- What it does: limits the endwise play of a balance's centre knife, and keeps the knife in its V-bearing when the balance is lifted or knocked.
- Datum: outer face of the support's arm, y = 0, positive inward; knife edge z = 0.
- It lies in a pocket 12.3 mm wide, from z = -6.5 to 2.8, between a cover at y = 0 and an agate at y = 0.8.
- A slot at least 7 mm wide leads up from the pocket and out of the top of the arm, at z = 14.
- The knife's tip is at y = 0.8 and should keep 0.3 mm of play. Its round back is at z = 4.0 and must be caught after about 1.2 mm of lift; the V is 2.5 mm deep.
- The plate goes in from outside, after the knife.
- If someone lifts the balance by its beam, up to 10 N pulls here.
- Dry, never oiled. 20,000 a year.

The knife's point rubs on this plate and its back may pull on it, so it is hard spring steel strip, 0.5 mm thick, blackened. That thickness leaves the 0.3 mm of end play.

The body is 12 x 9 mm and fills the pocket with 0.3 mm of float. A 6 mm wide neck rises through the slot and bends inward as a tab, with its underside at z = 5.2, 1.2 mm above the knife's back. The body's shoulders are wider than the slot, so the pocket's roof holds them down. With the float, the knife lifts 1.5 mm at most and stays in its V.

The tab ends at y = 5.5. Ten newtons at its end give about 10 x 5.25 = 53 N mm on a 6 x 0.5 mm section, or 210 MPa, which hard strip bears. Its inside bend radius is 2 mm, four thicknesses, and it is bent across the grain so that the hard strip does not crack. A progressive die trims and bends it, and tumbling smooths the edges.

The model, in FreeCAD:

```python
"""Tabbed plate. A friction plate of the fulcrum, its back at y = 0. The pocket's roof holds its shoulders down, and its tab the knife."""

import math

import FreeCAD as App
import Part
from FreeCAD import Vector

KNIFE_D = 5
KNIFE_EDGE = 1.5
KNIFE_STOP = KNIFE_EDGE + KNIFE_D / 2 + 1.2  # from the edge to what meets the knife's back, long before it is out of its V
AGATE_W = 12
AGATE_BACK = 6.5
AGATE_VEE = 2.5
FRICTION_T = 0.5
TAB_W, TAB_L, TAB_R = 6, 5.5, 4 * FRICTION_T  # the fulcrum's friction plates reach over the centre knives


def make_friction_plate():
    plate = Part.makeBox(AGATE_W, FRICTION_T, AGATE_BACK + AGATE_VEE, Vector(-AGATE_W / 2, 0, -AGATE_BACK))
    corners = [e for e in plate.Edges if abs(e.Vertexes[0].Y - e.Vertexes[1].Y) > 1e-6]
    return plate.makeFillet(0.5, corners)


def make_tab():
    """A bent strip, up the plate's back and over the knife."""
    top = KNIFE_STOP + FRICTION_T
    bend = TAB_R + FRICTION_T  # the outside radius
    x = -TAB_W / 2
    center = Vector(x, bend, top - bend)
    diagonal = Vector(0, -math.sqrt(0.5), math.sqrt(0.5))

    p1 = Vector(x, 0, 0)
    p2 = Vector(x, 0, top - bend)
    p3 = Vector(x, bend, top)
    p4 = Vector(x, TAB_L, top)
    p5 = Vector(x, TAB_L, KNIFE_STOP)
    p6 = Vector(x, bend, KNIFE_STOP)
    p7 = Vector(x, FRICTION_T, KNIFE_STOP - TAB_R)
    p8 = Vector(x, FRICTION_T, 0)
    profile = Part.Wire([
        Part.LineSegment(p1, p2).toShape(),
        Part.Arc(p2, center + diagonal * bend, p3).toShape(),
        Part.LineSegment(p3, p4).toShape(),
        Part.LineSegment(p4, p5).toShape(),
        Part.LineSegment(p5, p6).toShape(),
        Part.Arc(p6, center + diagonal * TAB_R, p7).toShape(),
        Part.LineSegment(p7, p8).toShape(),
        Part.LineSegment(p8, p1).toShape(),
    ])
    return Part.Face(profile).extrude(Vector(TAB_W, 0, 0))


result = make_friction_plate().fuse(make_tab()).removeSplitter()
Part.show(result)
```
